A zoom camera on a police robot sits in a box that is open at the top. The part closes the box, keeps rain off its window and carries a spot lamp.

1. The box is 86 mm long and 72 mm wide outside, with 10 mm corner radii and a window in its front end.
2. It has four M3 threads, 6 mm in from the front and rear ends and 30 mm to each side of the middle.
3. The lamp weighs 140 g. Its foot has two M4 threads on the middle line, 40 and 64 mm from the box's rear end, open downward.
4. The box tilts between two arms whose inner faces are 44 mm from the middle.
5. The camera comes out upward for service. Sixty are built a year.

A flat lid does all three jobs. It is laser-cut from 2 mm 5052-H32 and anodised black, which also keeps glare away from the lens.

The plate is as wide as the box, 72 mm, so it stays 8 mm clear of the arms on each side. In length it is 94 mm: flush at the rear, and 8 mm past the front end, so drips fall ahead of the window. The corners keep the box's 10 mm radius.

The lamp's threads open downward, so its two screws come up through 4.5 mm holes from beneath and end up inside the box, out of the rain. Lamp and lid are joined first and then go on as one piece.

Four M3 screws in 3.4 mm holes hold the lid down on its sealant. With those out, the camera can be reached from above.

CAD program (build123d, mm):

```python
"""Camera hood. Lid and rain shield of the camera; it carries the lamp.

x runs forward from the tilt axis, which lies 52 mm ahead of the box's rear end; z = 0 is the lid's underside, on the box's rim.
"""

from build123d import *

COVER_T = 2
HOUSING_X = (-52, 34)
HOUSING_Y = 36
HOUSING_R = 10
HOOD_SCREWS = [(x, y) for x in (HOUSING_X[0] + 6, HOUSING_X[1] - 6) for y in (-30, 30)]
LAMP_SCREWS = (-12, 12)
CLEAR = {3: 3.4, 4: 4.5, 5: 5.5, 6: 6.6, 8: 9}
Z = Vector(0, 0, 1)


def holes(mouths, d, depth, way=Z, lead_in=0):
    """Holes from their mouths along way; a mouth given as (x, y) lies on z = 0."""
    planes = [Plane(Vector(mouth), z_dir=way) for mouth in mouths]
    add([Solid.make_cylinder(d / 2, depth, plane) for plane in planes], mode=Mode.SUBTRACT)
    if lead_in:
        add([Solid.make_cone(d / 2 + lead_in, d / 2, lead_in, plane) for plane in planes], mode=Mode.SUBTRACT)


def panel(size, radius, at=(0, 0)):
    with BuildSketch() as sketch:
        with Locations(at):
            RectangleRounded(size[0], size[1], radius)
    return sketch.sketch


back, front = HOUSING_X
with BuildPart() as part:
    extrude(panel((front - back + 8, 2 * HOUSING_Y), HOUSING_R, ((back + front) / 2 + 4, 0)), COVER_T)
    holes(HOOD_SCREWS, CLEAR[3], COVER_T)
    holes([(x, 0) for x in LAMP_SCREWS], CLEAR[4], COVER_T)

result = part.part
```
